- Joins a 20 mm lifting column to the 5 mm plate that carries the end of a cutting rail, and holds a strap roller beside it.
- Datum: the plate's underside, on the column's axis.
- Four M5 screws come down through the plate, at ±9 mm along the rail and ±17 mm across it.
- The column enters from below and ends 4 mm under the plate. A 6 mm cross pin, along the rail, passes 18 mm below the plate.
- The roller's axis runs across the rail, 7 mm below the plate, on an M6 screw. Its spacer needs a flat face 24 mm from the column's axis.
- Loads: 680 N push from the driven column, and 1200 N from the far one, which the strap lifts by a roller on its foot with twice the strap's pull; 850 N on the head's roller, 33.5 mm from the column's axis.
- With the rail down, a guide lies 58 mm below the plate.
- 600 a year, used indoors.

Three directions of fixing meet in a small space, which suits a block milled from 6061: 40 x 48 mm and 28 mm high. That leaves 30 mm above the guide.

The column's bore is 20.05 mm and stops under a 4 mm roof. The column pushes on the roof and so on the plate behind it; the cross pin only has to keep the two together. The 24 mm depth holds the column square.

The 48 mm width puts the side face at 24 mm, as the roller's spacer needs. Its M6 thread is 9.6 mm deep and stops short of the bore. The roller's load acts 9.5 mm outside this face, so the screw sees 8 N m, which its tightening force covers. The spacer's collar is drawn 14 mm across, so on an axis 7 mm down it touches the plate, with nothing left for tolerances. The spacer's designer is therefore asked to turn the collar to 13 mm before the parts are made, which leaves 0.5 mm; the head itself stays the same.

The M5 threads are 10 mm deep, two diameters, because aluminium strips sooner than steel. One shape serves both columns.

The model, in build123d:

```python
"""Column head. z = 0 under the end plate; the column stops under its roof."""

from build123d import *

PLATE = 5
PITCH = {3: 0.5, 4: 0.7, 5: 0.8, 6: 1, 8: 1.25, 10: 1.5, 12: 1, 16: 1.5}
LEAD = 0.5
TABLE_H = 800
COLUMN_HEAD_ROOF = 4
COLUMN_SEAT = 20.05
BLOCK_W = 48
COLUMN_HEAD_L, COLUMN_HEAD_H, COLUMN_HEAD_SCREW, CROSS_PIN_D, CROSS_PIN_DROP = 40, 28, (9, 17), 6, 18
ROLLER_Z = 788
X, Y, Z = Vector(1, 0, 0), Vector(0, 1, 0), Vector(0, 0, 1)
SIDES = (-1, 1)


def at(point, axis=Z, x=None):
    """A place whose z runs along axis."""
    return Plane(Vector(point), x_dir=x, z_dir=axis).location


def corners(x, y, about=(0, 0)):
    return [(about[0] + i * x, about[1] + j * y) for i in SIDES for j in SIDES]


def holes(points, out, d, depth, lead=0):
    """Holes that enter at points on a face that looks toward out."""
    with Locations(*[at(p, out) for p in points]):
        Cylinder(d / 2, depth, align=(Align.CENTER, Align.CENTER, Align.MAX), mode=Mode.SUBTRACT)
        if lead:
            Cone(d / 2, d / 2 + lead, lead, align=(Align.CENTER, Align.CENTER, Align.MAX), mode=Mode.SUBTRACT)


def tapped(points, out, m, depth):
    """Blind threads, drilled two pitches deeper."""
    holes(points, out, m, depth)
    holes(points, out, m - PITCH[m], depth + 2 * PITCH[m])


def lift_to(points, z):
    return [(x, y, z) for x, y in points]


def slab(w, h, r, z0, z1, about=(0, 0), mode=Mode.ADD):
    with BuildSketch(Plane.XY.offset(z0)) as outline:
        with Locations(about):
            RectangleRounded(w, h, r)
    extrude(outline.sketch, z1 - z0, mode=mode)


with BuildPart() as p:
    slab(COLUMN_HEAD_L, BLOCK_W, 3, -COLUMN_HEAD_H, 0)
    holes([(0, 0, -COLUMN_HEAD_H)], -Z, COLUMN_SEAT, COLUMN_HEAD_H - COLUMN_HEAD_ROOF, LEAD)
    tapped(lift_to(corners(*COLUMN_HEAD_SCREW), 0), Z, 5, 10)
    holes([(COLUMN_HEAD_L / 2, 0, -CROSS_PIN_DROP)], X, CROSS_PIN_D, COLUMN_HEAD_L)
    tapped([(0, BLOCK_W / 2, ROLLER_Z - TABLE_H + PLATE)], Y, 6, 9.6)

result = p.part
```
